In a floor robot's closed gear case, this last gear drives the wheel's axle at up to 120 rpm with 0.35 N·m, and 1 N·m at peak. Measured from the axle's inboard end, it sits on the first 6 mm of an 8 mm steel shaft with two flats 4.5 mm apart; it meshes at 25.2 mm centres with a 12-tooth pinion of module 0.8, 20 degrees and +0.35 profile shift, which covers the first 5.2 mm, where a 37 mm gear on the same shaft begins. The case's cover is 0.5 mm off the axle's end, and with two gears per robot we need 4,000 a year.

Centres of 25.2 mm at module 0.8 make 63 teeth in all, so this gear has 51 and reduces 4.25 to 1. A shift of -0.35 balances the pinion's.

I mould it in acetal, which runs quietly and wears little. The peak puts 1 N·m / 20.4 mm = 49 N on a tooth. With a face of 4.5 mm and a form factor of 0.35 that is 39 MPa, acceptable for short peaks.

The flats need more length than the teeth, so the hub runs on to 6 mm, where they see about 23 MPa at peak. It is only 12.2 mm across there, because the neighbouring gear comes within 6.7 mm of the axle's centre. Between hub and rim the web is 2.3 mm thick, which keeps the section even and the gear round as it cools. The bore is 0.08 mm under the shaft, for a press fit.

CAD program (CadQuery, mm):

```python
"""Wheel gear."""

import math
import cadquery as cq

DRAFT = 0.6  # degrees, on the hub's end beyond the teeth; teeth and bore have none
WALL = 2.3  # of mouldings
MODULE, SHIFT, BACKLASH, GEAR_WIDTH = 0.8, 0.35, 0.14, 4.5
WHEEL_TEETH = 51
AXLE_FLAT = 2.25


def toward(point, distance, degrees):
    return point[0] + distance * math.cos(math.radians(degrees)), point[1] + distance * math.sin(math.radians(degrees))


def two_flats(d, flat):
    r = d / 2
    v = math.sqrt(r**2 - flat**2)
    return (
        cq.Workplane("XY")
        .moveTo(flat, -v)
        .lineTo(flat, v)
        .threePointArc((0, r), (-flat, v))
        .lineTo(-flat, -v)
        .threePointArc((0, -r), (flat, -v))
        .close()
    )


def teeth(count, shift):
    """Involute spur teeth of 20 degrees, the first on +u."""
    pitch = MODULE * count / 2
    base, tip, root = pitch * math.cos(math.radians(20)), pitch + MODULE * (1 + shift), pitch - MODULE * (1.25 - shift)
    middle = (max(root, base) + tip) / 2
    thick = MODULE * (math.pi / 2 + 2 * shift * math.tan(math.radians(20))) - BACKLASH / 2

    def involute(r):
        a = math.acos(base / r)
        return math.tan(a) - a

    def half(r):
        return math.degrees(thick / 2 / pitch + involute(pitch) - involute(max(r, base)))

    def at(r, side, k):
        return toward((0, 0), r, 360 * k / count + side * half(r))

    profile = cq.Workplane("XY").moveTo(*at(root, -1, 0))
    for k in range(count):
        if k:
            profile = profile.lineTo(*at(root, -1, k))
        profile = (
            profile.threePointArc(at(middle, -1, k), at(tip, -1, k))
            .lineTo(*at(tip, 1, k))
            .threePointArc(at(middle, 1, k), at(root, 1, k))
        )
    return profile.close()


AXLE_D = 8
AXLE_GEAR = 6
count = WHEEL_TEETH
d = AXLE_D
flat = AXLE_FLAT
hub_l = AXLE_GEAR

rim, hub = MODULE * count / 2 - 3.4, d / 2 + 2.3

recess = (
    cq.Workplane("XZ")
    .polyline([(hub, GEAR_WIDTH), (hub + 0.2, WALL), (rim - 0.2, WALL), (rim, GEAR_WIDTH)])
    .close()
    .revolve(360, (0, 0, 0), (0, 1, 0))
)
hub_end = (
    cq.Workplane("XY")
    .workplane(offset=GEAR_WIDTH)
    .circle(hub - 0.2)
    .extrude(hub_l - GEAR_WIDTH, taper=DRAFT)
)
bore = two_flats(d - 0.08, flat).extrude(hub_l)

result = teeth(count, -SHIFT).extrude(GEAR_WIDTH).cut(recess).union(hub_end).cut(bore)
```
